A switch's lever turns in the cabinet's side wall, and its shaft in a housing on the back panel. This coupling joins them, although the wall may stand 3 mm nearer or further than planned. Positions are along the axis from the switch's middle pole.

- Shaft: lobed end, finishing at 125 mm. Engage it by at least 13 mm.
- Lever hub: lobed spigot from 142.3 to 157.3 mm, then a 48 mm disc. The hub moves with the wall.
- Both profiles: four lobes at 90°, 34 mm across, 12 mm wide at the top, flanks spreading 15° toward the root, one lobe 1.5 mm lower.
- A 5 mm spring pin at 150 mm ties the coupling to the hub; it must grip in the coupling.
- The housing's end plate is at 105 mm and must not be touched.
- Torque: 250 N at 180 mm, 45 Nm.
- Slight misalignment; some condensation; 20,000 a year.

The same lobed profile on shaft and hub allows one constant section from end to end. I wrap it from 2 mm S355 strip round a mandrel, weld the seam and plate it with zinc.

At 48 mm long it covers 16 mm of the shaft and nearly all of the hub's spigot. If the wall moves, 13 to 19 mm stays engaged on the shaft, axial play aside, and at the nearest setting 1 mm is left to the end plate.

The inside has 0.2 mm of play all round, so it slides and can rock a little when the two axes are not quite in line. One lobe is lower, like those it fits, so the lever cannot go on a quarter turn out.

The weld makes the wall a closed tube: 45 Nm / (2 x 900 mm² x 2 mm) is about 13 MPa. No bend is tighter than 3 mm, one and a half thicknesses. The 5 mm pin holes cross two full-height lobes, which keeps them away from a seam on the low one.

The part in FreeCAD (millimetres):

```python
"""Sleeve. Its end on the shaft is z = 0, 109 mm from the switch's middle pole; z runs toward the lever."""

import FreeCAD as App
import Part
from FreeCAD import Vector
from math import cos, radians, sin, tan

PLAY = 0.2  # the usual clearance of a moulded or punched fit
LOBE_TOP, LOBE_W, LOBE_FLANK = 17, 12, 15
LOBE_R, VALLEY_R = 3, 5.2  # the sleeve's strip is bent over these
KEY_DROP = 1.5  # one lobe is lower, so that the handle goes on one way only
SLEEVE_X, SLEEVE_L, SLEEVE_T = 109, 48, 2  # it slides on the shaft's lobes, so the cabinet's wall may stand 3 nearer or further
CROSS_PIN_X = 150
CROSS_PIN_D = 5


def polar(r, angle):
    return Vector(r * cos(radians(angle)), r * sin(radians(angle)), 0)


def rounded(corners):
    """A face from corners (point, radius)."""
    arcs = []
    for i, (p, r) in enumerate(corners):
        to_last = (corners[i - 1][0] - p).normalize()
        to_next = (corners[(i + 1) % len(corners)][0] - p).normalize()
        half = to_last.getAngle(to_next) / 2
        inward = (to_last + to_next).normalize()
        setback = r / tan(half)
        arcs.append((p + to_last * setback, p + inward * (r / sin(half) - r), p + to_next * setback))
    edges = []
    for i, (start, middle, end) in enumerate(arcs):
        edges.append(Part.Arc(start, middle, end).toShape())
        edges.append(Part.LineSegment(end, arcs[(i + 1) % len(arcs)][0]).toShape())
    return Part.Face(Part.Wire(edges))


def all_round(corners, count):
    """An outline from one tooth's corners (point, radius), repeated round the origin."""
    return [(App.Rotation(Vector(0, 0, 1), k * 360 / count).multVec(p), r) for k in range(count) for p, r in corners]


def clover(grow=0.0):
    """The four-lobed profile of shaft, sleeve and hub."""
    corner = Vector(LOBE_TOP + grow, LOBE_W / 2 + grow * tan(radians(45 - LOBE_FLANK / 2)), 0)
    valley = polar(corner.dot(polar(1, 90 - LOBE_FLANK)) / cos(radians(45 - LOBE_FLANK)), 45)
    lobe_r = max(LOBE_R + grow, 1)
    lobes = all_round([(Vector(corner.x, -corner.y, 0), lobe_r), (corner, lobe_r), (valley, VALLEY_R - grow)], 4)
    key = [(Vector(corner.x - KEY_DROP, s * (corner.y + KEY_DROP * tan(radians(LOBE_FLANK))), 0), lobe_r) for s in (-1, 1)]
    return rounded(key + lobes[2:])


# a welded seam runs along one lobe
sleeve = clover(PLAY + SLEEVE_T).extrude(Vector(0, 0, SLEEVE_L))
sleeve = sleeve.cut(clover(PLAY).extrude(Vector(0, 0, SLEEVE_L)))
cross_hole = Part.makeCylinder(
    CROSS_PIN_D / 2, 4 * LOBE_TOP, Vector(0, -2 * LOBE_TOP, CROSS_PIN_X - SLEEVE_X), Vector(0, 1, 0)
)
sleeve = sleeve.cut(cross_hole)

result = sleeve
Part.show(result)
```
